- Carries three folding blades on a drone motor and turns with it. Datum: the motor's top face, on the shaft's axis.
- Motor: a 4 mm shaft stands 11 mm out of the face; two M3 threads lie 6 mm either side of it.
- Blades: three, 120° apart, each pivoting 21 mm from the shaft. Each root is an eye 11 mm across and 3.2 mm thick with a 5.2 mm hole.
- With each root go two PTFE washers, 10 × 0.5 mm, and an O-ring of 5 mm bore and 1 mm cord, to be squeezed to 0.8 mm.
- A 2 mm plate closes the top, held by an M3 screw at each pivot.
- Blades must fold at least 90° either way.
- Worst case, at 7,100 rpm: 340 N outward from each blade, 22 N of lift, 0.46 N m.
- Outdoors, with drizzle and grit; 400 a year.

The blade's pull decides this part. Each pivot is a 5 mm boss standing on a 4 mm base plate, tapped M3 through its middle. The closing plate screws down on the boss, so it is held at both ends. Even alone it would survive: 340 N at 2.9 mm above the base, on a section modulus of 10.7 mm³, is 92 MPa. I use 7075 because only 1 mm of wall surrounds the thread.

The gap is 5 mm: 3.2 for the root, 1.0 for the washers and 0.8 for the squeezed ring. A central core of the same height supports the plate. It ends 15.3 mm from the shaft, where a folded blade's neck meets it at about 92°.

The bore is 4.02 mm, to centre the hub on the shaft. Two 3.4 mm holes pass the motor screws, which see about 38 N each from the torque. All seats, bosses and holes are milled in one clamping, so the pivots stay true to the bore; the motor's face follows.

The model, in CadQuery:

```python
"""Hub."""

import math

import cadquery as cq

SIDES = (-1, 1)
CLEAR_M3 = 3.4
FINE_LEAD_IN = 0.3
PROP_SCREW_X = 6
SHAFT_D = 4
PIVOT_R = 21
EYE_R = 5.5
HUB_WAIST = 11.5
HUB_PLATE = 4
HUB_GAP = 5
HUB_CORE = 15.3
HUB_BORE = SHAFT_D + 0.02
PIVOT_D = 5


FLANK_AT = (PIVOT_R ** 2 - (HUB_WAIST - EYE_R) ** 2) / (PIVOT_R - 2 * (HUB_WAIST - EYE_R))  # centre of a hollow flank that touches two eyes


def turned(point, angle):
    x, y = point
    c, s = math.cos(math.radians(angle)), math.sin(math.radians(angle))
    return (x * c - y * s, x * s + y * c)


def hub_outline():
    eye, flank = cq.Vector(PIVOT_R, 0), cq.Vector(*turned((FLANK_AT, 0), 60))
    touch = eye + (flank - eye).normalized() * EYE_R
    touch, back = (touch.x, touch.y), (touch.x, -touch.y)
    outline = cq.Workplane("XY").moveTo(*back)
    for a in (0, 120, 240):
        outline = (
            outline
            .threePointArc(turned((PIVOT_R + EYE_R, 0), a), turned(touch, a))
            .threePointArc(turned((HUB_WAIST, 0), a + 60), turned(back, a + 120))
        )
    return outline.close()


gaps = (
    cq.Workplane("XY", origin=(0, 0, HUB_PLATE))
    .polarArray(HUB_CORE + PIVOT_R / 2, 0, 360, 3)
    .rect(PIVOT_R, PIVOT_R)
    .extrude(HUB_GAP)
)

# the cap is screwed down on these bosses, so each is held at both ends
bosses = (
    cq.Workplane("XY")
    .polarArray(PIVOT_R, 0, 360, 3)
    .circle(PIVOT_D / 2)
    .extrude(HUB_PLATE + HUB_GAP)
    .faces(">Z")
    .edges()
    .chamfer(FINE_LEAD_IN)
)

hub = hub_outline().extrude(HUB_PLATE + HUB_GAP).cut(gaps).union(bosses)
hub = (
    hub.pushPoints([(0, 0)])
    .circle(HUB_BORE / 2)
    .cutThruAll()
    .edges("%CIRCLE")
    .filter(lambda edge: abs(edge.radius() - HUB_BORE / 2) < 1e-3)
    .chamfer(FINE_LEAD_IN)
)
hub = hub.pushPoints([(s * PROP_SCREW_X, 0) for s in SIDES]).circle(CLEAR_M3 / 2).cutThruAll()
hub = hub.polarArray(PIVOT_R, 0, 360, 3).circle(3 / 2).cutThruAll()

result = hub
```
